Inside a sailboat's sealed electronics box, three circuit boards and three radio modules should go in and out as one unit. The box is 244 × 194 mm inside. From its centre, six bosses with M3 threads stand at x = ±112, y = −70, −3 and 70, and lid posts of 12 mm diameter fill the corners at (±117, ±92). Higher up, eight sockets in each long wall reach 11 mm into the box, and a cable gland in the end wall at x = 122, y = −45 reaches 5 mm in, with a nut 17 mm across flats. Two boards of 110 × 76 mm centre on (−50, ±42) and one of 92 × 70 mm on (58, −42); each has M3 holes 5 mm in from its edges, and stands on pressed-in pillars, whose shanks are sold at least 0.1 mm oversize for 4.2 mm holes. The radios are taped down at (58, 20), 84 × 34; (33, 66), 36 × 44; and (78, 66), 42 × 44. In all it carries about 0.3 kg, through constant slamming at sea. One a year.

A flat plate is enough, since the six bosses support it along both ends. It is 2 mm 5052-H32 aluminium, laser-cut, 238 × 168 mm, which leaves 3 and 13 mm to the box's walls. The corners are cut off by 12 mm and so pass the lid posts with nearly 7 mm to spare.

The unit has to go straight in and out while the sockets and the gland are in the walls. Only 172 mm is free between the sockets, so the plate passes them with 2 mm to spare on each side; one that came within 6 mm of the long walls would be 10 mm too wide. The gland would overlap a plain end by 2 mm, so the end is notched at y = −45, 4 mm deep and 24 mm wide, which leaves 2 mm round the gland and its nut. The two radios at y = 66 would stand 2 mm too far out, so the electronics designer is asked to move them to y = 62. There they end flush with the plate's edge, 3 mm from the third radio.

Under each board the plate is cut away, leaving a band that carries the pillars. The three openings save about 67 g. Under the radios it stays whole, because their tape needs the surface.

The twelve pillar holes are drilled and reamed to 4.2 mm, as a press fit needs a truer hole than the laser leaves. The six screw holes are 3.4 mm, so that the M3 screws find moulded bosses that are slightly out of place.

CAD program (build123d, mm):

```python
"""Chassis plate."""

from build123d import *

BOX = (250, 200, 80)
CHASSIS_SCREWS = [(x, y) for x in (-112, 112) for y in (-3, 70, -70)]
CHASSIS_T = 2
SOCKET_ROOM = 172  # free between the tails of the sockets in the long walls
GLAND_Y, GLAND_NOTCH = -45, (4, 24)  # depth and width of the notch that passes the gland
POWER_AT, POWER_BOARD = (-50, -42), (110, 76)
CARRIER_AT, CARRIER_BOARD = (-50, 42), (110, 76)
CHARGER_AT = (58, -42)
CHARGER_BOARD = (92, 70)
BOARD_HOLE_IN = 5
SIDES = (-1, 1)


def board_holes(size):
    return [(sx * (size[0] / 2 - BOARD_HOLE_IN), sy * (size[1] / 2 - BOARD_HOLE_IN)) for sx in SIDES for sy in SIDES]


BOARDS = [(POWER_AT, POWER_BOARD), (CARRIER_AT, CARRIER_BOARD), (CHARGER_AT, CHARGER_BOARD)]
STANDOFFS = [(at[0] + x, at[1] + y) for at, size in BOARDS for x, y in board_holes(size)]

with BuildPart() as plate:
    with BuildSketch() as plan:
        Rectangle(BOX[0] - 12, SOCKET_ROOM - 4)
        chamfer(plan.vertices(), 12)
        with Locations((BOX[0] / 2 - 6, GLAND_Y)):
            RectangleRounded(2 * GLAND_NOTCH[0], GLAND_NOTCH[1], 2, mode=Mode.SUBTRACT)
        for middle, (length, width) in BOARDS:
            with Locations(middle):
                RectangleRounded(length - 26, width - 20, 8, mode=Mode.SUBTRACT)
    extrude(amount=CHASSIS_T)
    with Locations(STANDOFFS):
        Hole(2.1)
    with Locations(CHASSIS_SCREWS):
        Hole(1.7)

result = plate.part
```
